Design the pinion that drives a servo's output wheel. It turns on a fixed, hardened 2 mm pin, in grease, at about 250 rpm.

Measure z from the lower thrust face; the upper one is at z 8.15, and 0.1 mm of end play is wanted. The output wheel lies at z 0 to 5: module 0.5, 33 teeth, shift −0.45, 20° pressure angle, centres 10.75 mm. At stall the teeth pass 381 N.

A steel wheel, 2.8 mm thick, sits on your upper end from z 5.25 and brings in about 1 N m. Its hole will be cut to match whatever shape you give that end, up to 6 mm across. It can't escape endwise.

Play on the pin adds to steering play, so keep it to 0.02 mm. Quantity: 20,000 a year.

Ten teeth keep the pinion small, but a plain 20° tooth is undercut below 17. A shift of (17 − 10) / 17 = 0.41 cures that; I use 0.45, matching the wheel, and shorten the tips so they don't become too sharp. The outside is then 6.3 mm, with 1.1 mm of steel between tooth root and bore.

At 381 N the flanks see roughly 2,000 MPa, so it is 16MnCr5, turned, hobbed and case-hardened.

The teeth run the whole 8.05 mm, and over the upper 2.8 mm they are turned down to 5.6 mm. The wheel's hole takes these shortened teeth, so the torque passes through tooth flanks and a light press is enough. The step also gives the wheel a shoulder.

The bore is 2.01 mm, reamed before hardening, then gauged and lapped if tight, as it is too small to grind.

CAD program (CadQuery, mm):

```python
"""Third pinion, drawn upside down: z 0 is its upper end, where the wheel sits, and z 8.05 is the end on the lower thrust face."""

import math
import cadquery as cq

LEAD_IN = 0.3

PRESSURE_ANGLE, SHIFT, PINION_ADDENDUM = 20, 0.45, 0.85  # the steel pinions keep tip lands of 0.44 x module and more; contact ratios are 1.33 and more
COARSE = 0.5  # module: the last mesh is coarse
TEETH = 10
BACKLASH = 0.02 / 2  # the pinion is thinned by half the mesh's backlash
PITCH_R = COARSE * TEETH / 2
TIP_R = PITCH_R + COARSE * (PINION_ADDENDUM + SHIFT)
ROOT_R = PITCH_R - COARSE * (1.25 - SHIFT)
THIRD_WHEEL_T = 2.8
OUTPUT_WHEEL_T = 5
GEAR_CHAMFER = 0.15
GEAR_CLEAR = 0.25
THIRD_PINION_L = OUTPUT_WHEEL_T + GEAR_CLEAR + THIRD_WHEEL_T
STUB_D = 5.6  # the teeth are turned down to this where the wheel is pressed on
PIN_BORE = 2.01


def polar(r, degrees):
    return r * math.cos(math.radians(degrees)), r * math.sin(math.radians(degrees))


def turned(*corners):
    """A round feature about the z axis, from its half section (radius, height)."""
    return cq.Workplane("XZ").polyline(corners).close().revolve(360, (0, 0, 0), (0, 1, 0))


def half_tooth(r):
    """Half the angle of an involute tooth at radius r."""
    alpha = math.radians(PRESSURE_ANGLE)
    roll = math.acos(min(1, PITCH_R * math.cos(alpha) / r))
    thickness = COARSE * (math.pi / 2 + 2 * SHIFT * math.tan(alpha)) - BACKLASH
    return math.degrees(thickness / (2 * PITCH_R) + math.tan(alpha) - alpha - math.tan(roll) + roll)


def teeth():
    """The outline of a spur gear, with a tooth on +x and rounded roots."""
    base, pitch = PITCH_R * math.cos(math.radians(PRESSURE_ANGLE)), 360 / TEETH
    flank = [(r, half_tooth(r)) for r in (base, (base + TIP_R) / 2, TIP_R)]
    outline = cq.Workplane("XY").moveTo(*polar(base, -flank[0][1]))
    for a in (k * pitch for k in range(TEETH)):
        rising = [polar(r, a - half) for r, half in flank]
        falling = [polar(r, a + half) for r, half in flank]
        outline = (
            outline.threePointArc(rising[1], rising[2])
            .lineTo(*falling[2])
            .threePointArc(falling[1], falling[0])
            .threePointArc(polar(ROOT_R, a + pitch / 2), polar(base, a + pitch - flank[0][1]))
        )
    return outline.close()


def bore(d, length):
    r, c = d / 2, GEAR_CHAMFER / 2
    return turned((0, 0), (r + c, 0), (r, c), (r, length - c), (r + c, length), (0, length))


length = THIRD_PINION_L
stub_l = THIRD_WHEEL_T
stub_r = STUB_D / 2

result = (
    teeth()
    .extrude(length)
    .cut(turned((stub_r - LEAD_IN / 2, 0), (2 * TIP_R, 0), (2 * TIP_R, stub_l), (stub_r, stub_l), (stub_r, LEAD_IN)))
    .cut(bore(PIN_BORE, length))
)
```
